Function: it keeps a prosthetic thumb's swivel in its two ball bearings, and a tendon passes through its middle.

The swivel ends in a 9.97 mm stub with an M5 insert, 6 mm deep, flush with its end. The insert's hole is 7 mm deep, so a screw's tip may stand up to 1 mm out behind the insert. Put z = 0 on that end face. The outer bearing's face lies at z −0.1. Its inner ring goes from 10 to 11.6 mm in diameter, and the outer ring must not be touched.

From outside comes a cable sheath, 2.2 mm across, which ends in this part and pushes on it with up to 100 N, or 280 N in a snag. The 0.7 mm tendon inside goes straight on through the swivel. The thumb swings 130°, so the sheath turns in its seat, and it must find its way in when the hand is assembled.

Ten a year. A screwdriver has to reach it from the sheath's side.

A screw with a hole through it must still hold a thread, so I turn it from 303 stainless steel. The sheath's end presses on a ring between 2.2 and 1.2 mm in diameter, about 2.7 mm². At 280 N that is 104 MPa, which the steel bears.

The head is 11.4 mm across: wide enough to keep the inner ring, and short of the outer one. It seats on the stub's end, so the bearings keep their 0.1 mm of end play however hard it is tightened.

The sheath's seat is 2.3 mm wide and 2.5 mm deep from the top of the head, with a flared mouth to lead it in. It ends inside the thread's relief, where 0.75 mm of wall is left. Below it a 1.2 mm bore passes the tendon. The shank is 6.4 mm of M5, and a 0.6 mm deep slot takes the driver.

CAD program (FreeCAD, mm):

```python
"""Axle screw. Keeps the swivel in its bearings. The thumb's sheath ends in a seat in its head, and the tendon runs on along the opposition axis. Z = 0 under the head"""

import FreeCAD as App
import Part
from FreeCAD import Vector

LEAD_IN = 0.3
CORD_HOLE = 1.2
SHEATH_SEAT = 2.3
AXLE_HEAD_D, AXLE_HEAD, AXLE_SHANK, AXLE_SLOT, AXLE_MOUTH, AXLE_SEAT = 11.4, 1.5, 6.4, (1, 0.6), 0.5, 2.5  # the mouth is flared to lead the sheath in
INSERT_M5 = (5, 6, 6)
M5_CHAMFER = 0.5
M5_RELIEF = (3.8, 1.4)


def m5_shank(length):
    """The half section of an M5 end, from its tip to its shoulder at Z = 0."""
    r, (neck, relief) = INSERT_M5[0] / 2, M5_RELIEF
    return [(r - M5_CHAMFER, -length), (r, M5_CHAMFER - length), (r, -relief), (neck / 2, -relief), (neck / 2, 0)]


def slotted(profile, slot):
    """A screw turned to a half section, and slotted across its head."""
    (width, depth), top = slot, max(z for _, z in profile)
    return turned(*profile).cut(Part.makeBox(20, width, 2 * depth, Vector(-10, -width / 2, top - depth)))


def turned(*profile):
    """A round piece from its half section (r, z)."""
    points = [Vector(r, 0, z) for r, z in profile]
    face = Part.Face(Part.makePolygon(points + points[:1]))
    return face.revolve(Vector(0, 0, 0), Vector(0, 0, 1), 360)


bore, seat, head = CORD_HOLE / 2, SHEATH_SEAT / 2, AXLE_HEAD_D / 2

result = slotted([(bore, -AXLE_SHANK), *m5_shank(AXLE_SHANK), (head, 0), (head, AXLE_HEAD - LEAD_IN), (head - LEAD_IN, AXLE_HEAD),
                (seat + AXLE_MOUTH, AXLE_HEAD), (seat, AXLE_HEAD - AXLE_MOUTH), (seat, AXLE_HEAD - AXLE_SEAT), (bore, AXLE_HEAD - AXLE_SEAT)], AXLE_SLOT)
Part.show(result)
```
